Needed: a packing piece that sets the height of a shaft bearing. The mixer's ribbons must clear the trough by 3 mm, and welded bodies vary, so the fitter corrects the height under each of the two bearing blocks.

The block's foot is 410 × 120 mm, with two M24 bolts 350 mm apart on its long centreline. It stands on a flat steel shelf, and the nominal gap between them is 2 mm. The fitter loosens the bolts and jacks the block up a little, but must not have to take the bolts out. He works from the shelf's outer long side. At the drive end he does this before the gearbox goes on, as it then stands only 37 mm off the shelf's edge. The block brings about 6 kN of weight and, at the drive end, some 19 kN sideways at each start, which the bolts' clamping must hold. The place gets wet at wash-down. Sixty a year, plus other thicknesses in small numbers.

The bolts stay in, so the piece has to slide past them. Each bolt gets an open slot, 26 mm wide, that runs in from one long edge and ends in a half round about the bolt's centre. Pushed in from the outer side, the shim stops when the slots meet the bolts, and it then lies square under the foot. It must come out 72 mm to clear the bolts again, so for a later change at the drive end the gearbox has to be drawn off first.

The outline repeats the foot, 410 × 120 mm, so the block is borne right out to its ends, beyond the bolts. The corners are rounded to 5 mm.

It is laser-cut from 2 mm stainless 304 sheet, which won't rust in the joint. To change the height, the shop cuts the same outline from another thickness.

The part in CadQuery (millimetres):

```python
"""Bearing shim."""

import cadquery as cq

SIDES = (-1, 1)
CLEAR = {3: 3.4, 4: 4.5, 5: 5.5, 6: 6.6, 8: 9, 10: 11, 12: 13.5, 16: 17.5, 20: 22, 24: 26}
BLOCK_L = 410
BLOCK_FOOT_W = 120
BLOCK_BOLTS = 350
SHIM_T = 2  # changed at assembly to set the ribbons' gap

result = (
    cq.Workplane("XY")
    .box(BLOCK_L, BLOCK_FOOT_W, SHIM_T, centered=(True, True, False))
    .edges("|Z")
    .fillet(5)
    .pushPoints([(s * BLOCK_BOLTS / 2, -BLOCK_FOOT_W / 2) for s in SIDES])
    .slot2D(BLOCK_FOOT_W + CLEAR[24], CLEAR[24], 90)
    .cutBlind(SHIM_T)
)
```
